The lower half of a gripping head is a carrier that slides vertically and presses two rollers against a bar. Two upright plates, one each side, join rollers, guides and pushing ram. This is that plate. Datum: x = 0 at the carrier's middle, z = distance from the bar line with the carrier in mid-position.

- Two roller axles, M12 with 24 mm washers: x = ±45, z = 45.
- Two 12 mm shoulder screws: x = 0, z = 133 and 163. They slide in slots of a fixed flat, 50 mm wide, 0.4 mm outside the plate, and must have no play here.
- Cross plate, 8 mm thick, welded on at z = 82 to 90; it is notched to let 132 mm of plate width through.
- End plate under the ram, 50 mm wide, welded between the plates at z = 188 to 196.
- Room: x within ±80, z above 20.
- Load per plate: 1.5 kN from the ram; 250 N along x at an axle if the bar jams.
- Two a year.

All the interfaces lie in one plane, so a flat laser-cut plate of 6 mm S235 joins them without a bend.

From z = 104 up, the plate is a strip 50 mm wide, as wide as the flat it slides beside. At a screw hole 38 × 6 = 228 mm² remains, and the ram's 1.5 kN gives 6.6 MPa. A jam bends the strip at the first screw with 250 × 88 = 22 N m, about 9 MPa. Thickness is therefore set by welding and stiffness, not strength.

At the cross plate the strip widens to 132 mm, filling the notch, and splits into two lugs. Each lug tapers from 42 mm at the root to a rounded tip 13 mm beyond the axle, so the 24 mm washer has full support.

The axle holes are 12.5 mm, since the axles are clamped. The guide holes are reamed to 12 mm, so that all sliding play stays in the slots. The sliding faces are masked from paint.

The model, in CadQuery:

```python
"""Lower side plate, drawn flat: y here is the brief's z, and z is the thickness."""

import cadquery as cq

LOWER = 1
COLUMN_W = 50
GUIDE_BOLT_Z = (120, 133)
GUIDE_BOLT_PITCH = 30
CARRIER_T = 8
SIDE_T = 6
CARRIER_MID = (76, 86)
SIDE_ROOT = (50, 132)  # width of the side plate where the cross plate meets it
SHOULDER_D = 12
END_PLATE_TOP = (176, 196)
ROLLER_Z, ROLLER_XS, LUG_R = 45, ((0,), (-45, 45)), 13
SLEEVE_BORE = 12.5  # axle holes, as wide as the bore of the spacer sleeves that the axles clamp between the plates at 25 N m


def guide_bolts(half):
    return [GUIDE_BOLT_Z[half], GUIDE_BOLT_Z[half] + GUIDE_BOLT_PITCH]


face, x, root, tip = CARRIER_MID[LOWER] - CARRIER_T / 2, ROLLER_XS[LOWER][1], SIDE_ROOT[LOWER] / 2, ROLLER_Z - LUG_R
lug = [(2 * x - root, face), (x - 10.5, tip), (x + 10.5, tip), (root, face)]
right = lug + [(root, face + CARRIER_T), (COLUMN_W / 2, face + 22), (COLUMN_W / 2, END_PLATE_TOP[LOWER])]

result = (
    cq.Workplane("XY")
    .polyline(right + [(-px, py) for px, py in right[::-1]])
    .close()
    .extrude(SIDE_T)
    # round the tips of the lugs
    .edges("|Z")
    .edges("<Y")
    .fillet(12)
    # axle holes
    .faces(">Z")
    .workplane(origin=(0, 0, 0))
    .pushPoints([(rx, ROLLER_Z) for rx in ROLLER_XS[LOWER]])
    .hole(SLEEVE_BORE)
    # guide bolts
    .faces(">Z")
    .workplane(origin=(0, 0, 0))
    .pushPoints([(0, z) for z in guide_bolts(LOWER)])
    .hole(SHOULDER_D)
)
```
